Design the upper half of a small quadcopter's body, 100,000 a year. Datum: x to the nose, y left, z up from the feet.

The lower half is 123 mm long, and 57, 41 and 72 mm wide at front, waist and rear. The joint lies at z 41.5 from the nose to x −4, slopes down along the waist to 26.5 at x −21.5, stays there to x −26, and lies at 28.7 from x −27 to the tail. Its screw holes (1.7 mm screws, from below) end at (20.5, ±21.5, 36.4), (−42, ±26.5, 23.6) and (45, ±19.3, 34). The first four pass, beside motor leads, through arm rings of 8.6 mm bore, whose tops, at z 41.2 and 28.4, push up on your part; each arm lifts 0.43 N.

The roof holds:
- a 9 mm socket, its 13 mm flange seated at (−15, 0, 50.3), levered by hand
- a 4.6 mm light strip, x −37 to −21.7
- a 5.4 mm push-button at x 51.5
- finger access to a switch topping out at (3.6, 0, 43.8).

Lamps shine out at (57.75, ±18.5). The battery enters at the tail, y ±14, up to z 31.2.

One shell has to close the body, hold four hinges and carry every control. I mould it in ABS with 1.2 mm walls and let everything hang from the roof, so the mould opens straight up and down. The lamp notches and the battery opening reach the joint edge for the same reason.

Six bosses take the screws in 5.6 mm deep pilots. At each hinge, three ribs centre the arm's ring and a curved wall bears on its top, with a gap for leads.

A cartridge levers on the socket, so its collar flares to 16 mm under the roof and two ribs, 10.6 mm apart, tie it to the flanks.

The power button is no separate piece: a 0.7 mm slit frees a 7.2 mm square of roof on a 4 mm neck, thinned to about 1 mm to bend. A blade below it ends 0.05 mm above the switch. The other button slides in a bore with 0.2 mm of play a side.

CAD program (build123d, mm):

```python
"""Top shell."""

import math
from dataclasses import dataclass
from functools import cache
from build123d import *

WALL = 1.2
DRAFT = 1.0
SHELL_DRAFT = 0.7
GRIP = 0.02  # interference a side of what is pressed into plastic
SHELL_PILOT = 1.35
BOSS_R = 1.7
PILOT_DEPTH = 5.6
FRONT_SEAM_Z, REAR_SEAM_Z, WAIST_SEAM_Z = 41.5, 28.7, 26.5
SEAM = [(-90, REAR_SEAM_Z), (-27, REAR_SEAM_Z), (-26, WAIST_SEAM_Z), (-21.5, WAIST_SEAM_Z), (-4, FRONT_SEAM_Z), (90, FRONT_SEAM_Z)]
WAIST_Y = 20.7
NOSE = [(63.7, 0, 60), (62, 11.5, 2), (53.5, 25.5, 2), (15, 28.5, 2.5)]
WAIST = [(6, WAIST_Y, 1), (-25, WAIST_Y, 6)]
TAIL = [(-58.5, 13.5, 2), (-60, 0, 60)]
HIP_TOP, HIP_FOOT = (-50, 20.9, 3), (-50, 24.2, 3)  # the flank leans out towards the rear ear
SKIRT_Z, ABOVE_ROOF_Z = 24, 53
ROOF_EDGE_Y = 32
ROOF_EDGE_R, SHOULDER_KNEE_Y, SPINE_INSET = 0.8, 7, 0.15
ROOF = [(-63, 46.5, (7.0, 0.2), (12.0, 0.5), (12.9, 2.3), 0.20),
        (-49, 48.3, (8.0, 0.2), (12.2, 0.7), (13.1, 2.6), 0.18),
        (-35, 49.6, (10.3, 0.3), (12.8, 1.1), (13.7, 2.7), 0.19),
        (-21, 50.4, (11.8, 0.5), (13.8, 1.6), (14.7, 2.3), 0.22),
        (-7, 50.9, (12.4, 0.6), (14.2, 1.7), (15.1, 2.3), 0.25),
        (7, 51.0, (12.4, 0.6), (14.1, 1.8), (14.9, 2.5), 0.28),
        (21, 50.9, (12.2, 0.6), (13.7, 1.9), (14.4, 2.6), 0.26),
        (35, 50.4, (11.8, 0.6), (13.2, 1.9), (13.9, 2.7), 0.24),
        (50, 49.6, (11.3, 0.6), (12.6, 1.9), (13.3, 2.7), 0.22),
        (65, 48.4, (10.6, 0.5), (11.9, 1.7), (12.6, 2.5), 0.20)]
TAIL_FACET = [(-57.5, 14.4, 45.2), (-45.5, 21.5, 44.6), (-51, 21.5, 41.8)]
REAR_EAR = [(-26.5, 11, 1), (-30.5, 36, 3), (-47, 36, 3), (-56.5, 16, 1), (-52, 11, 1)]
REAR_EAR_ROOF = [(10, 38.2), (37, 34.3)]  # y, z
REAR_EAR_FACET = [(-44.8, 34.5, 34.7), (-51.6, 17, 37.2), (-51.7, 26, 34.2)]
NOSE_SCREWS = [(45, 19.3), (45, -19.3)]
STRIP_X = (-37, -21.7)
STRIP_W = 4.6
SOCKET_X, SOCKET_Z = -15, 50.3
SOCKET_FLANGE_D = 13
SOCKET_BODY_D = 9
COLLAR_DEPTH, COLLAR_WALL, HAUNCH_R, HAUNCH_DEPTH = 5, 1.4, 8, (1.2, 2.8)
SOCKET_RIB_PITCH, SOCKET_RIB_T, SOCKET_RIB_Z = 10.6, 1.05, 43  # two ribs take a cartridge's leverage to the flanks
BUTTON_X, BUTTON_SIDE, BUTTON_CORNER, BUTTON_SLIT, BUTTON_NECK, BUTTON_TOP_Z = 1, 7.2, 0.9, 0.7, 4, 50.9
FINGER_RING, FINGER_GROOVE = (4.2, 4.8, 1.8), (0.5, 0.25)
BUTTON_HINGE_X = (-5.5, -1.3)
BUTTON_HINGE_T = 1
BUTTON_GAP = 0.05
POWER_SWITCH_X = 3.6
PEG_X = 51.5
PEG_D = 5.4
PEG_FLANGE_Z = 42.8
PEG_PLAY = 0.2
PEG_LIFT = 0.3
LAMP_AT, LAMP_ANGLE, LAMP_W, LAMP_H = (57.75, 18.5), 31.3, 7, 1.9
FLIGHT_BOARD_Z = 36
FLIGHT_BOARD_T = 0.8
SWITCH_H = 7
PACK_Y = 14
PACK_WALL = 1.1
PACK_RIM_Z = 30.1
BAY_Y = PACK_Y + 0.1
BAY_TOP_Z = PACK_RIM_Z + PACK_WALL + 0.2
KEEL_TAIL_X = -57
PACK_POSTS = [(-42, 8.5), (-42, -8.5)]  # they keep the pack down
RING_R, RING_BORE_R, RING_H = 5.4, 4.3, 7
RING_PLAY, NECK_LIFT, HINGE_PLAY = 0.2, 0.7, 0.1  # the detent lifts the ring against the top shell, so its end play lies below
SPIGOT_H, SPIGOT_SEAT, RING_RIBS = 2.9, 0.5, (90, 200, -20)
NECK_Y = 4.5
BEAM_Y = 5.1
CREASE_SKEW = 0.55
COVER_SCREW_X = 27
COVER_BOSS_H = 2
POD_SEAM = 11.5


@dataclass(frozen=True)
class Arm:
    """The sizes of a left arm; the right one is its mirror image."""
    pivot: tuple
    heading: float  # open, from +x
    fold: float  # turn that closes it
    stow: float  # turn of the hub, from across the arm, that lays the blades beside the body
    length: float
    ear_z: float  # face of the lower ear
    pod_z: float
    beam: tuple  # x, skew of the crease, half width, top
    underside: tuple  # x, z between neck and pod
    foot_half: float
    facing: int  # of its motor's plug: 1 to the nose, -1 to the tail

    @property
    def ring_z(self):
        return self.ear_z + RING_PLAY

    @property
    def seam_z(self):
        return self.pod_z - POD_SEAM

    @property
    def neck_z(self):
        return self.ring_z + NECK_LIFT

    @property
    def boss_z(self):
        """Where the cover meets the boss of its screw."""
        return self.underside_z(COVER_SCREW_X) + COVER_BOSS_H

    def underside_z(self, x):
        (x0, z0), (x1, z1) = next(stretch for stretch in zip(self.underside, self.underside[1:]) if x <= stretch[1][0])
        return z0 + (z1 - z0) * max(x - x0, 0) / (x1 - x0)


FRONT = Arm(pivot=(20.5, 21.5), heading=59, fold=97, stow=20, length=64, ear_z=34, pod_z=43.2, foot_half=3.4, facing=1,
            beam=((2, 0, NECK_Y, 41.2), (8, 0, NECK_Y, 41.2), (17, CREASE_SKEW, NECK_Y, 40.4), (18.5, CREASE_SKEW, BEAM_Y, 41.1), (58, 0, BEAM_Y, 39.6)),
            underside=((29, 34.9), (34, 33.1), (53, 31.7)))
REAR = Arm(pivot=(-42, 26.5), heading=132, fold=-121, stow=-8, length=67, ear_z=21.2, pod_z=26.3, foot_half=4, facing=-1,
           beam=((2, 0, NECK_Y, 28.4), (8, 0, NECK_Y, 28.4), (18, -CREASE_SKEW, NECK_Y, 28.4), (23, -CREASE_SKEW, BEAM_Y, 26.9), (61, 0, BEAM_Y, 22.7)),
           underside=((22, 22.1), (30, 19.6), (35, 17.4), (56, 14.8)))
ROTORS = [("front left", FRONT, 1, 1, 131, (2, -3)),
          ("front right", FRONT, -1, -1, 46, (-5, 5)),
          ("rear left", REAR, 1, -1, 55, (-7, 7)),
          ("rear right", REAR, -1, 1, 123, (-3, 4))]


def slope(angle):
    return math.tan(math.radians(angle))


def polar(radius, angle, about=(0, 0)):
    return about[0] + radius * math.cos(math.radians(angle)), about[1] + radius * math.sin(math.radians(angle))


def both_sides(half):
    """A whole outline from its left half."""
    return [*half, *[(x, -y, r) for x, y, r in reversed(half) if y]]


def oblong(x0, x1, half, radius=0.0, y=0.0):
    return [(x1, y - half, radius), (x1, y + half, radius), (x0, y + half, radius), (x0, y - half, radius)]


def outline(corners, z, inset=0.0):
    """The wire round anticlockwise corners at height z, moved inward by inset."""
    points, bends = [Vector(x, y, z) for x, y, _ in corners], []
    for k, (point, (_, _, radius)) in enumerate(zip(points, corners)):
        come, go = (point - points[k - 1]).normalized(), (points[(k + 1) % len(points)] - point).normalized()
        turn = math.atan2(come.cross(go).Z, come.dot(go))
        inward, hand = Vector(0, 0, 1).cross(come + go), math.copysign(1, turn)
        point += inward * (inset / (1 + come.dot(go)))
        radius = radius and max(radius - hand * inset, 0.25)
        reach = radius * math.tan(abs(turn) / 2)
        bends.append((point - come * reach, point + inward.normalized() * (hand * radius * (1 / math.cos(turn / 2) - 1)), point + go * reach, radius))
    edges = []
    for (start, middle, end, radius), following in zip(bends, bends[1:] + bends[:1]):
        edges += [Edge.make_three_point_arc(start, middle, end)] if radius else []
        edges.append(Edge.make_line(end, following[0]))
    return Wire(edges)


def drafted(corners, base, tip, inset=0.0, draft=DRAFT):
    """A prism that has the outline's size at height base and narrows towards tip."""
    return Solid.make_loft([outline(corners, base, inset), outline(corners, tip, inset + abs(tip - base) * slope(draft))], ruled=True)


def post(at, base, tip, radius, draft=0.6):
    """A round boss, or the pin that cores a hole: radius at its tip, wider at its base."""
    plane = Plane((*at, base), z_dir=(0, 0, tip - base))
    if not draft:
        return Solid.make_cylinder(radius, abs(tip - base), plane)
    return Solid.make_cone(radius + abs(tip - base) * slope(draft), radius, abs(tip - base), plane)


def across(points, half):
    """A side profile (x, z), run across from -half to half."""
    return Solid.extrude(Face(Wire.make_polygon([(x, -half, z) for x, z in points])), (0, 2 * half, 0))


def under(line, half=90, depth=-30):
    """All that lies below a side line."""
    return across([*line, (line[-1][0], depth), (line[0][0], depth)], half)


def facet(corners, wall):
    """The plane through three corners, moved inward by wall."""
    a, b, c = map(Vector, corners)
    normal = (b - a).cross(c - a).normalized()
    return Plane(a - normal * wall, z_dir=normal)


def pair(shape):
    return [shape, shape.mirror(Plane.XZ)]


def turned(points):
    """A solid of revolution about z from its profile (radius, z)."""
    return Solid.revolve(Face(Wire.make_polygon([(r, 0, z) for r, z in points])), 360, Axis.Z)


def closed(top, points):
    return Wire([top, *[Edge.make_line(a, b) for a, b in zip(points, points[1:])]])


def shoulder_section(row, wall):
    """The two sloping shoulders, joined by an arc that the spine hides."""
    x, crown, _, _, (foot_y, drop), fall = row
    half = [(x, y, crown - drop - wall - fall * (y - foot_y)) for y in (SHOULDER_KNEE_Y, 2 * foot_y - SHOULDER_KNEE_Y, ROOF_EDGE_Y)]
    poles = [(x, -y, z) for _, y, z in reversed(half)] + half
    return closed(Edge.make_bspline(poles, [0, 0, 0, 1, 2, 3, 4, 4, 4], 2), [poles[-1], (x, ROOF_EDGE_Y, 0), (x, -ROOF_EDGE_Y, 0), poles[0]])


def spine_section(row, wall):
    """The raised middle of the roof: a crowned panel, a bevel and a ridge on each side."""
    x, crown, *creases, _ = row
    panel, ridge, foot = [Vector(x, y - 0.6 * wall, crown - drop - wall) for y, drop in creases]
    sunk = foot + (foot - ridge) * 0.6
    half = [panel, ridge, sunk, Vector(x, sunk.Y, REAR_EAR_ROOF[0][1])]
    path = half + [Vector(x, -p.Y, p.Z) for p in reversed(half)]
    return closed(Edge.make_bezier(path[-1], (x, 0, crown - wall + creases[0][1]), panel), path)


@cache
def roof(section, wall=0.0):
    return Solid.make_loft([section(row, wall and wall + 0.05) for row in ROOF])


def flank_inset(z):
    return (z - FRONT_SEAM_Z) * slope(SHELL_DRAFT)


@cache
def canopy(wall=0.0):
    """The top shell's outer body; with wall, the room inside it."""
    low = SKIRT_Z - wall
    with BuildPart() as hull:
        add(Solid.make_loft([outline(both_sides([*NOSE, *WAIST, hip, *TAIL]), z, wall + flank_inset(z)) for hip, z in ((HIP_FOOT, low), (HIP_TOP, ABOVE_ROOF_Z))], ruled=True))
        add(roof(shoulder_section, wall), mode=Mode.INTERSECT)
        if not wall:
            fillet(hull.faces().sort_by(Axis.Z)[-1].edges(), ROOF_EDGE_R)
        add(roof(spine_section, wall) & drafted(both_sides([*NOSE, *WAIST, HIP_TOP, *TAIL]), FRONT_SEAM_Z, ABOVE_ROOF_Z, wall + SPINE_INSET, 2))
        add(pair(Solid.make_cylinder(20, 6, facet(TAIL_FACET, wall))), mode=Mode.SUBTRACT)
    with BuildPart() as ear:
        add(drafted(REAR_EAR, REAR.ear_z, FRONT_SEAM_Z, wall - (REAR_SEAM_Z - REAR.ear_z) * slope(DRAFT)))
        (y0, z0), (y1, z1) = REAR_EAR_ROOF
        split(bisect_by=Plane((0, y0, z0 - wall), z_dir=(0, z0 - z1, y1 - y0)), keep=Keep.BOTTOM)
        fillet(ear.faces().sort_by(Axis.Z)[-1].edges(), 0.2 if wall else 0.8)
        split(bisect_by=facet(REAR_EAR_FACET[::-1], wall), keep=Keep.BOTTOM)
    return hull.part.fuse(*pair(ear.part))


@cache
def below_seam():
    return under(SEAM)


def battery_gate():
    """The top of the pack's opening, in the tail of the top shell."""
    return drafted(oblong(-90, KEEL_TAIL_X + 3, BAY_Y + 0.3), REAR_SEAM_Z - 1, BAY_TOP_Z)


def lamp_place(side):
    return Location((LAMP_AT[0], side * LAMP_AT[1], FRONT_SEAM_Z), (0, 0, side * LAMP_ANGLE))


def lamp_notches():
    return [drafted(oblong(-2, 0.6, LAMP_W / 2 + 0.02), LAMP_H, -1, draft=-DRAFT).moved(lamp_place(side)) for side in (1, -1)]


def pivots():
    return [(arm, side, (arm.pivot[0], side * arm.pivot[1])) for _, arm, side, *_ in ROTORS]


def spigot_seat_z(arm):
    return arm.ear_z + SPIGOT_H - SPIGOT_SEAT


def strip_plan(more=0.0):
    (x0, x1), half = STRIP_X, STRIP_W / 2 + more
    return [(x1, -half, 0), (x1, half, 0), (x0 - more, half, half - 0.05), (x0 - more, -half, half - 0.05)]


def socket_recess():
    return post((SOCKET_X, 0), ABOVE_ROOF_Z, SOCKET_Z, SOCKET_FLANGE_D / 2 + 0.05)


def button_slit():
    """The cut round the power button, which stays joined to the roof at its tail side."""
    half = BUTTON_SIDE / 2
    plan = oblong(BUTTON_X - half, BUTTON_X + half, half, BUTTON_CORNER)
    ring = drafted(plan, SOCKET_RIB_Z, ABOVE_ROOF_Z, -BUTTON_SLIT, 0) - drafted(plan, SOCKET_RIB_Z, ABOVE_ROOF_Z, draft=0)
    return ring - drafted(oblong(BUTTON_X - BUTTON_SIDE, BUTTON_X, BUTTON_NECK / 2), SOCKET_RIB_Z, ABOVE_ROOF_Z, draft=0)


def button_hinge(wall=BUTTON_HINGE_T):
    """The hollow under the button's neck, where the roof is thinned to bend."""
    return drafted(oblong(*BUTTON_HINGE_X, BUTTON_SIDE / 2 + BUTTON_SLIT / 2), SOCKET_RIB_Z, ABOVE_ROOF_Z, draft=0) & roof(spine_section, wall)


def hinge_boss(arm, side, at):
    """The screw boss that passes through an arm's ring, three ribs that centre the ring, and the curved wall that its top bears on."""
    ring_top = arm.ring_z + RING_H
    pilot_z, pilot_r, roof_z = ring_top - 1.2, RING_BORE_R - HINGE_PLAY - 0.1, ring_top + 9
    rib = across([(0, pilot_z), (pilot_r - 0.3, pilot_z), (pilot_r, pilot_z + 0.5), (pilot_r, ring_top), (RING_R + 0.3, ring_top), (RING_R + 0.7, ABOVE_ROOF_Z), (0, ABOVE_ROOF_Z)], 1)
    rib &= drafted(oblong(-1, 8, 0.52), pilot_z, ABOVE_ROOF_Z, draft=-0.6)
    wall = turned([(RING_BORE_R, ring_top), (RING_R, ring_top), (RING_R + 0.1, roof_z), (RING_BORE_R - 0.1, roof_z)])
    lead_gap = [(0, 0, 0), *[(*polar(3 * RING_R, side * turn), 0) for turn in (RING_RIBS[1], 270, RING_RIBS[2])]]
    wall -= drafted(lead_gap, ring_top, roof_z, draft=0)
    return post(at, ABOVE_ROOF_Z, spigot_seat_z(arm), BOSS_R).fuse(wall.moved(Location((*at, 0))), *[rib.moved(Location((*at, 0), (0, 0, side * turn))) for turn in RING_RIBS])


def socket_collar():
    """The collar flares into the roof beyond the flange's recess, and a rib ties it to the flanks before and behind."""
    radius, foot_z = SOCKET_BODY_D / 2 + COLLAR_WALL, SOCKET_Z - COLLAR_DEPTH
    profile = [(0, foot_z), (radius, foot_z), (radius + 0.04, SOCKET_Z - HAUNCH_DEPTH[1]), (HAUNCH_R, SOCKET_Z - HAUNCH_DEPTH[0]), (HAUNCH_R + 0.1, ABOVE_ROOF_Z), (0, ABOVE_ROOF_Z)]
    collar = turned(profile).moved(Location((SOCKET_X, 0, 0))) & drafted(oblong(STRIP_X[1] + 0.15, 0, 2 * HAUNCH_R), foot_z, ABOVE_ROOF_Z, draft=-0.6)
    ribs = [drafted(oblong(x - SOCKET_RIB_T / 2, x + SOCKET_RIB_T / 2, WAIST_Y), SOCKET_RIB_Z, ABOVE_ROOF_Z, draft=-0.55)
            for x in (SOCKET_X - SOCKET_RIB_PITCH / 2, SOCKET_X + SOCKET_RIB_PITCH / 2)]
    return collar.fuse(*ribs)


def top_shell_fittings():
    """Bosses, ribs and collars that hang from the roof, and the blade by which the power button presses its switch."""
    fittings = [*[hinge_boss(*pivot) for pivot in pivots()], socket_collar(),
                *[post(at, ABOVE_ROOF_Z, FRONT.ear_z, BOSS_R) for at in NOSE_SCREWS],
                *[post(at, ABOVE_ROOF_Z, BAY_TOP_Z, 1) for at in PACK_POSTS],
                post((PEG_X, 0), ABOVE_ROOF_Z, PEG_FLANGE_Z + PEG_LIFT, PEG_D / 2 + PEG_PLAY + WALL),
                drafted(oblong(POWER_SWITCH_X - 0.5, POWER_SWITCH_X + 0.5, 2), FLIGHT_BOARD_Z + FLIGHT_BOARD_T + SWITCH_H + BUTTON_GAP, ABOVE_ROOF_Z, draft=-0.6)]
    return (Part(fittings) & canopy(WALL / 2)).solids()


def peg_guide():
    """The bore that guides the peg over 5 mm, with a lead-in below and a countersink in the roof."""
    radius, foot_z = PEG_D / 2 + PEG_PLAY, PEG_FLANGE_Z + PEG_LIFT
    profile = [(0, foot_z - 0.1), (radius + 0.45, foot_z - 0.1), (radius + 0.03, foot_z + 0.35), (radius - 0.03, foot_z + 5.6), (radius + 1.6, foot_z + 7.5), (0, foot_z + 7.5)]
    return turned(profile).moved(Location((PEG_X, 0, 0)))


@cache
def make_top_shell():
    bosses = [*[(at, spigot_seat_z(arm)) for arm, _, at in pivots()], *[(at, FRONT.ear_z) for at in NOSE_SCREWS]]
    width, depth = FINGER_GROOVE
    with BuildPart() as shell:
        add(canopy())
        add([below_seam(), battery_gate(), *lamp_notches()], mode=Mode.SUBTRACT)
        add(canopy(WALL), mode=Mode.SUBTRACT)
        add(top_shell_fittings())
        add([post(at, z, z + PILOT_DEPTH, SHELL_PILOT / 2 - 0.03) for at, z in bosses], mode=Mode.SUBTRACT)
        add([socket_recess(), post((SOCKET_X, 0), ABOVE_ROOF_Z, FRONT_SEAM_Z, SOCKET_BODY_D / 2 - GRIP, 0), peg_guide(),
             drafted(strip_plan(0.03), FRONT_SEAM_Z, ABOVE_ROOF_Z, draft=0)], mode=Mode.SUBTRACT)
        add(button_hinge(), mode=Mode.SUBTRACT)
        add(button_slit(), mode=Mode.SUBTRACT)
        with BuildSketch(Plane.XY.offset(BUTTON_TOP_Z - depth)):  # finger ring
            with Locations((BUTTON_X, 0)):
                RectangleRounded(*FINGER_RING)
                RectangleRounded(FINGER_RING[0] - 2 * width, FINGER_RING[1] - 2 * width, FINGER_RING[2] - width, mode=Mode.SUBTRACT)
        extrude(amount=1, mode=Mode.SUBTRACT)
    return shell.part


result = make_top_shell()
```
